Spray operators change and clean tips in the field with gloves on. Your part holds the tip on its nozzle body and should come off by hand. Datum: the face on which the tip's flange rests, z toward the body. The flange is 15 mm across and 2 mm thick; the tip below it is 12.3 mm across and must look out freely. A strainer's 1 mm sealing flange lies on top, and the body presses on that. The body has an 11/16-16 outer thread (17.46 mm) from z 5.5 to z 14. Pressure reaches 5 bar, so about 90 N pushes the tip outward. Every farm chemical passes here, and the thread is opened daily. Four a machine, 8,000 a year.

Acetal suits a thread that is opened daily: it slides well, hardly swells in water and withstands most spray chemicals. I injection mould the cap and tap the thread afterwards, which spares the mould an unscrewing core.

The tip's flange rests on a ledge 2.5 mm thick round a 12.6 mm hole, so the 12.3 mm tip passes and the 15 mm flange doesn't. The thread is tapped 10 mm deep from the mouth, at z 13.5, and meets the body's from z 5.5 up. That is 8 mm, or five turns, for 90 N. Below it the bore runs on plain, so the tap never reaches the seat.

Outside, the cap tapers from 23.6 mm, which leaves 2.5 to 3 mm round the thread. Two wings, 35 mm across the pair and 3.2 mm thick, give gloved fingers a lever. The whole cap is 16 mm high.

CAD program (CadQuery, mm):

```python
"""Nozzle cap. The seat of the tip lies on z = 0."""

import math
import cadquery as cq

RIB_DRAFT = 0.6
NOZZLE_THREAD = 17.46
NOZZLE_CAP_H = 16


def lean(depth, angle):
    return abs(depth) * math.tan(math.radians(angle))


def down(z):
    """A workplane at height z that faces down, with x along the part's y."""
    return cq.Workplane("YX", origin=(0, 0, z))


def drilled(z0, z1, d):
    """Blind hole that ends in the drill's point."""
    tip = z1 - lean(d / 2, 31)
    return (
        cq.Workplane("XZ")
        .polyline([(0, z0), (d / 2, z0), (d / 2, z1), (0, tip)])
        .close()
        .revolve(360, (0, 0), (0, 1))
    )


NOZZLE_CORE, NOZZLE_TAPPED = 15.9, 10  # core hole and depth of the cap's thread
moulded = False

top = NOZZLE_CAP_H - 2.5
panel = cq.Sketch().rect(3.2, 35).vertices().fillet(1)

cap = down(top).circle(23.6 / 2).extrude(top + 2.5, taper=3)
cap = cap.union(down(top).placeSketch(panel).extrude(top - 1, taper=2))
cap = cap.cut(down(top).circle((NOZZLE_CORE - 0.1) / 2).extrude(top, taper=RIB_DRAFT))
if not moulded:
    cap = cap.cut(drilled(top, top - NOZZLE_TAPPED - 2.4, NOZZLE_CORE))
    cap = cap.cut(down(top).circle(NOZZLE_THREAD / 2).extrude(NOZZLE_TAPPED))
cap = cap.cut(down(0).circle(12.6 / 2).extrude(2.5))

result = cap
```
